Each tooth of a servo motor's stator is wound with 34 turns of 0.63 mm enamelled wire, and at both ends of the stack the wire must turn round without touching steel. The tooth is 4 mm wide and free from radius 18.6 to 24.9 mm; a 1.1 mm hole goes through the stack behind it, at radius 25.1 mm. Film liners cover its flanks. The rotor turns at radius 17.3 mm, the housing begins at 26.1 mm, and 6 mm is free above the stack's end. At the rear, a flat ring board with radii from 18.3 to 25.2 mm rests on these parts. The winding reaches 122 °C and is later potted in epoxy. With twelve teeth and two ends, 480,000 are used a year.

At 480,000 a year this has to be a small moulding that pushes on by hand or machine. I use PBT-GF30 V0, which keeps its shape at 122 °C.

A saddle as wide as the tooth and 1.3 mm high lifts the wire off the steel. Its top edges are rounded to 0.6 mm, so the wire does not bend over a sharp corner. Guards 0.9 mm thick stand at both ends of the saddle and keep the layers from sliding off. The inner one is 8 mm wide and begins at radius 17.7 mm, 0.4 mm clear of the rotor. The outer one is 5 mm wide and ends at 25.8 mm.

Both guards are 5.5 mm high, which fits the 6 mm of room and gives the ring board a level seat.

A peg 1 mm thick and 1.4 mm long enters the hole, four sheets deep, and locates the part until the wire holds it. The gate is on the peg's tip, where its vestige stands free in the hole.

The model, in OpenSCAD:

```openscad
// End insulator.

$fn = 96;

DRAFT = 1;
TOOTH_W = 4;
SHOE_U = 18.6;
YOKE_U = 24.9;
PEG_R = 25.1;
PEG_D = 1;
PEG_L = 1.4;
INSULATOR_R = 25.8;
INSULATOR_H = 5.5;
GUARD_T = 0.9;
GUARD_W = [8, 5];
SADDLE_H = 1.3;
SADDLE_R = 0.6;

// Drafted flanks, rounded along the top only.
module saddle_profile() {
    below = 2 * SADDLE_R;
    bottom = TOOTH_W / 2 + below * tan(DRAFT);
    top = TOOTH_W / 2 - SADDLE_H * tan(DRAFT);

    intersection() {
        offset(r = SADDLE_R) offset(delta = -SADDLE_R)
            polygon([[-bottom, -below], [bottom, -below], [top, SADDLE_H], [-top, SADDLE_H]]);
        translate([-TOOTH_W, 0]) square([2 * TOOTH_W, 2 * SADDLE_H]);
    }
}

module guards() {
    inset = INSULATOR_H * tan(DRAFT / 2);
    us = [SHOE_U - GUARD_T / 2, YOKE_U + GUARD_T / 2];

    intersection() {
        union() {
            for (i = [0, 1])
                translate([us[i], 0, 0])
                    linear_extrude(INSULATOR_H,
                                   scale = [1 - 2 * inset / GUARD_T, 1 - 2 * inset / GUARD_W[i]])
                        square([GUARD_T, GUARD_W[i]], center = true);
        }
        cylinder(h = INSULATOR_H, r1 = INSULATOR_R - 0.02, r2 = INSULATOR_R - 0.02 - inset, $fn = 360);
    }
}

// One for each end of each tooth: a saddle between two guards, with a peg in the tooth's root.
module end_insulator() {
    union() {
        translate([SHOE_U - GUARD_T / 2, 0, 0])
            rotate([90, 0, 90])
                linear_extrude(YOKE_U - SHOE_U + GUARD_T)
                    saddle_profile();
        guards();
        translate([PEG_R, 0, -PEG_L])
            cylinder(h = PEG_L, r1 = PEG_D / 2 - 0.05, r2 = PEG_D / 2);
    }
}

end_insulator();
```
